To turn a robot's tool shaft, a toothed belt, 15 mm wide with 3 mm GT pitch, must drive the rotating nut round that shaft at 3.6:1 from a flanged 20-tooth pinion. The nut's upper end is the datum: it is 38 mm across, with four M4 threads on a 30 mm circle, and the 20 mm shaft slides through it. The belt runs from 1.75 mm below to 13.25 mm above this end. Fixed screw heads lie 5 mm below it and another pulley turns 17 mm above, so the piece must fit between them. Torque reaches 10 N m and reverses; 1,500 a year, in a dry, covered arm.

3.6 × 20 gives 72 teeth, and a tip diameter of 68 mm. Aluminium pulley stock already has the teeth, so the piece is sawn off, turned and drilled.

It is 18 mm wide, from 3 mm below the nut's end to 15 mm above, which leaves 2 mm to the parts on either side. The teeth's ends are chamfered 1 mm so that the belt slips on, and at the height given the belt still runs wholly on full teeth. The pinion's flanges guide the belt, so none are needed here.

A 38 mm recess, 3 mm deep, centres the pulley on the nut. The 5 mm web above takes the four screws, and their heads sink in a 42 mm dish, clear of the next pulley. The 22 mm bore leaves the shaft 1 mm all round. At 10 N m the belt pulls 10 / 0.0344 = 291 N.

The part in CadQuery (millimetres):

```python
"""Spline pulley. z = 0 is its lower face, 3 mm below the nut's upper end."""

import math
import cadquery as cq

LEAD_IN = 0.5
NUT_SLEEVE = 38
SPLINE_NUT = (19, 59, 15, 30)  # the nut's body, length, nose and circle, of which only the screws' circle is used here
PITCH = 3
PITCH_LINE = 0.38
GROOVE_DEEP, GROOVE_ROOT, GROOVE_FLANK, FLANK_OFFSET, GROOVE_TIP = 1.14, 0.85, 1.52, 0.61, 0.25  # the 3 mm GT profile, as belts and pulley stock have it
TOOTH_LEAD_IN = 1
SECOND_TEETH = (20, 72)
PULLEY_PILOT, PULLEY_WEB, PULLEY_BORE = 3, 5, 22
SPLINE_PULLEY = (18, 42)
CLEAR = {2: 2.2, 3: 3.4, 4: 4.5, 5: 5.5, 8: 9}


def polar(radius, angle, centre=(0, 0)):
    return centre[0] + radius * math.cos(math.radians(angle)), centre[1] + radius * math.sin(math.radians(angle))


def turned(*outline):
    """A body of revolution about Z, from radii and heights."""
    return cq.Workplane("XZ").polyline(outline).close().revolve(360, (0, 0, 0), (0, 1, 0))


def tip_radius(teeth):
    return teeth * PITCH / (2 * math.pi) - PITCH_LINE


def toothed(teeth):
    """A pulley's outline. Each groove is the belt's tooth: a round root between two hollow flanks."""
    tip = tip_radius(teeth)
    root = (tip - GROOVE_DEEP + GROOVE_ROOT, 0)
    slant = math.degrees(math.asin(FLANK_OFFSET / (GROOVE_FLANK - GROOVE_ROOT)))
    heel = polar(GROOVE_ROOT, 180 - slant, root)
    flank = polar(GROOVE_FLANK - GROOVE_ROOT, -slant, root)  # the flank's centre

    # the tip's rounding touches the outer circle from inside and the flank's circle from outside
    a, b, c = tip - GROOVE_TIP, GROOVE_FLANK + GROOVE_TIP, math.hypot(*flank)
    turn = math.degrees(math.atan2(flank[1], flank[0]) + math.acos((a**2 + c**2 - b**2) / (2 * a * c)))
    corner = polar(a, turn)
    rise = math.degrees(math.atan2(corner[1] - flank[1], corner[0] - flank[0]))

    side = [
        heel,
        polar(GROOVE_FLANK, (180 - slant + rise) / 2, flank),
        polar(GROOVE_FLANK, rise, flank),
        polar(GROOVE_TIP, (rise - 180 + turn) / 2, corner),
        polar(tip, turn),
    ]
    groove = [(x, -y) for x, y in reversed(side)] + [(tip - GROOVE_DEEP, 0)] + side + [polar(tip, 180 / teeth)]

    # ends and midpoints of the arcs, by turns
    points = [
        cq.Vector(*polar(math.hypot(x, y), math.degrees(math.atan2(y, x)) + 360 * k / teeth), 0)
        for k in range(teeth)
        for x, y in groove
    ]
    ends, middles = points[::2], points[1::2]
    return cq.Wire.assembleEdges(
        [cq.Edge.makeThreePointArc(*arc) for arc in zip(ends, middles, ends[1:] + ends[:1])]
    )


def toothed_rim(teeth, wide, lower_lead_in):
    """The teeth's ends are chamfered, so that the belt slips on."""
    r, a, b = tip_radius(teeth) + 0.5, lower_lead_in + 0.5, TOOTH_LEAD_IN + 0.5
    return (
        cq.Workplane("XY")
        .add(toothed(teeth))
        .toPending()
        .extrude(wide)
        .intersect(turned((0, 0), (r - a, 0), (r, a), (r, wide - b), (r - b, wide), (0, wide)))
    )


teeth = SECOND_TEETH[1]
size = SPLINE_PULLEY
circle = SPLINE_NUT[3]

(wide, dish), r, web = size, NUT_SLEEVE / 2, PULLEY_PILOT + PULLEY_WEB
nut_screws = (
    cq.Workplane("XY", origin=(0, 0, web))
    .polarArray(circle / 2, 45, 360, 4)
    .circle(CLEAR[4] / 2)
    .extrude(-PULLEY_WEB)
)
pulley = (
    toothed_rim(teeth, wide, TOOTH_LEAD_IN)
    .cut(turned((0, 0), (r + LEAD_IN, 0), (r, LEAD_IN), (r, PULLEY_PILOT), (PULLEY_BORE / 2, PULLEY_PILOT), (PULLEY_BORE / 2, web), (dish / 2, web), (dish / 2, wide), (0, wide)))
    .cut(nut_screws)
)

result = pulley
```
